Between a transformer's foot and its lower clamp goes a spacer that also props the stepped underside of the yoke. It touches both frame and core sheets, so it must insulate one from the other.

Datum: the M12 bolt's axis, at the top of the pad on the foot; y points away from the yoke. The clamp's flange is 32.5 mm up and runs from y = -20 to 14. The yoke's undersides are:
- 5 mm up, from y = -77.5 to -55
- 10 mm up, to -45
- 15 mm up, to -37.5
- 20 mm up, to -32.5
- 27.5 mm up, to -25

The pad is 60 mm wide and ends at y = 20. The bolt squeezes the spacer with 2.9 kN, and that grip has to last in oil at up to 105 °C. Quantity: 2,000 a year.

One piece does both jobs: a full-height end under the clamp, running on in steps below the yoke. Densified wood insulates, works in oil and can be cut without a mould. The block is sawn from a dried bar with the grain along it, stepped on the router and drilled.

It is 40 mm wide, 96 mm long and 32.5 mm high. The five lower treads match the yoke's undersides at 5, 10, 15, 20 and 27.5 mm, so every packet above them is carried. Each riser stands at least 1.5 mm clear of the packet face beside it. Without that play, a small error in the stack's depth would stop the block from sliding home.

The 14 mm hole leaves 13 mm of wood at each side. Under the flange the bolt's 2.9 kN is spread over 34 x 40 mm less the hole, about 2.4 MPa, a light pressure that should limit creep.

The model, in build123d:

```python
"""Foot block."""

from build123d import *

PACKETS = [(115, 110), (105, 155), (95, 175), (85, 190), (75, 200), (60, 215)]  # sheet width, depth over the packets
CORE_W, CORE_D = PACKETS[0][0], PACKETS[-1][1]
STRIP_T = 1
PLATE_T = 4
M12_HOLE = 14
CLAMP_H = 50
BLOCK_W = 40
BOLT_GAUGE = 20
STEP_PLAY = 1.5  # the blocks run on in steps under the yoke, clear of the packets' faces
BOARD_T = STRIP_T + PLATE_T
WEB_Y = CORE_D / 2 + BOARD_T
BOLT_Y = WEB_Y + BOLT_GAUGE
BLOCK_H = (CORE_W - CLAMP_H) / 2
TREADS = [(depth / 2 + STEP_PLAY - BOLT_Y, (CORE_W - width) / 2) for (_, depth), (width, _) in zip(PACKETS, PACKETS[1:])]
TREADS += [(-BOLT_GAUGE, BLOCK_H)]  # the inner edge (y, z) of each step of a foot block, from its bolt

with BuildPart() as block:
    with BuildSketch(Plane.YZ):
        for y, z in TREADS:
            with Locations((y, 0)):
                Rectangle(BLOCK_W / 2 - y, z, align=Align.MIN)
    extrude(amount=BLOCK_W / 2, both=True)
    Hole(M12_HOLE / 2)

result = block.part
```
